A gait trainer stands on two floor rails, one each side of its treadmill. Positions run from the front handrail post, forward plus.

- Levelling feet, M8, under the rail at +150 and -1,330 mm; they hold it 8 mm off the floor.
- Handrail posts at 0 and -1,180, with a spare place at -970. Each has a saddle 60.8 mm wide inside with 57 mm legs, and two M8 bolts at 40 mm before and behind the post, 30 mm below the saddle's seat.
- A 60 mm square cross member meets the inner side at -98. With the patient hanging toward this rail, it brings up to 1,030 N down and 1,010 N m that tips rearward.
- A treadmill screw crosses at -770, 21 mm above the floor, in a sleeve of 14 mm outside diameter.
- Dry clinic floor, wiped daily.
- 120 a year.

The saddles ask for a straight bar 60 mm wide with flat sides, so I take 60 x 60 x 2.5 square tube in S235, sawn, drilled in a jig and powder-coated after welding.

The rear foot carries (1,030 x 0.248 + 1,010) / 1.48 = 855 N. At the cross member the moment is 855 x 1.232 = 1,053 N m. With about 10,100 mm3 that is 104 MPa, well under 235.

The tube is 1,544 mm long and ends 32 mm past each foot. Saddle bolts get 9 mm holes through both sides at mid-height, where bending stress is lowest. The sleeve's hole is 14.2 mm. Under the rail, 11 mm holes take M8 rivet nuts for the feet, as a 2.5 mm wall is too thin to tap. The top wall stays undrilled: no part of the trainer needs a hole there, and the daily wiping would let water through it into the tube, which is bare inside.

The part in build123d (millimetres):

```python
"""Floor rail. y = 0 is the front handrail post; z = 0 is the tube's middle, 38 mm above the floor."""

import math
from build123d import *

def tan(a): return math.tan(math.radians(a))


PX = (1, 0, 0)
PY = (0, 1, 0)
PZ = (0, 0, 1)


def hole(at, along, d, depth, **more):
    """A hole from a face. more: tap and tap_depth (d is then the thread), pitch, countersink, ream."""
    return dict(at=at, along=along, d=d, depth=depth, **more)


TUBE, TUBE_R, RAIL_WALL = 60, 5, 2.5
RAIL_FRONT = 182
RAIL_REAR = -1362
POST_Y, SPARE_POST_Y, SADDLE_BOLTS = (0, -1180), -970, (-40, 40)
FOOT_Y = (150, -1330)
TIE_Y = -770
TIE_Z = -17
TIE_SLEEVE = (14, 2.5)
RAIL_HOLES = ([hole((-TUBE / 2, y + b, 0), PX, 9, TUBE) for y in (*POST_Y, SPARE_POST_Y) for b in SADDLE_BOLTS]
              + [hole((-TUBE / 2, TIE_Y, TIE_Z), PX, TIE_SLEEVE[0] + 0.2, TUBE)]
              + [hole((0, y, -TUBE / 2), PZ, 11, 6) for y in FOOT_Y])   # none in the top wall, where water would get in
LOW = (Align.CENTER, Align.CENTER, Align.MIN)
CUT = Mode.SUBTRACT


def peg(at, along, d, length, mode=Mode.ADD):
    with Locations(Plane(at, z_dir=along)):
        Cylinder(d / 2, length, align=LOW, mode=mode)


def tap_drill(d, pitch=None):
    return round(d - (pitch or {3: 0.5, 4: 0.7, 5: 0.8, 6: 1, 8: 1.2, 10: 1.5}[d]), 2)


def drilled(holes):
    for h in holes:
        at, way = Vector(h["at"]), Vector(h["along"])
        d = tap_drill(h["d"], h.get("pitch")) if "tap" in h else h["d"]
        peg(at - way * 0.5, way, d, h["depth"] + 0.5 + 0.01 * (not h.get("point")), CUT)
        if "tap" in h:
            peg(at - way * 0.5, way, h["d"], h["tap_depth"] + 0.5, CUT)
        if h.get("point"):
            with Locations(Plane(at + way * h["depth"], z_dir=way)):
                Cone(d / 2, 0, d / 2 / tan(59), align=LOW, mode=CUT)
        if "countersink" in h:
            with Locations(Plane(at, z_dir=way)):
                Cone(h["countersink"] / 2, 0, h["countersink"] / 2, align=LOW, mode=CUT)


def box_tube(plane, w, h, wall, r, start, end):
    with BuildSketch(plane.offset(start)) as section:
        RectangleRounded(w, h, r)
        RectangleRounded(w - 2 * wall, h - 2 * wall, r - wall, mode=CUT)
    extrude(section.sketch, end - start)


ALONG_Y = Plane((0, 0, 0), x_dir=PZ, z_dir=PY)

with BuildPart() as p:
    box_tube(ALONG_Y, TUBE, TUBE, RAIL_WALL, TUBE_R, RAIL_REAR, RAIL_FRONT)
    drilled(RAIL_HOLES)

result = p.part
```
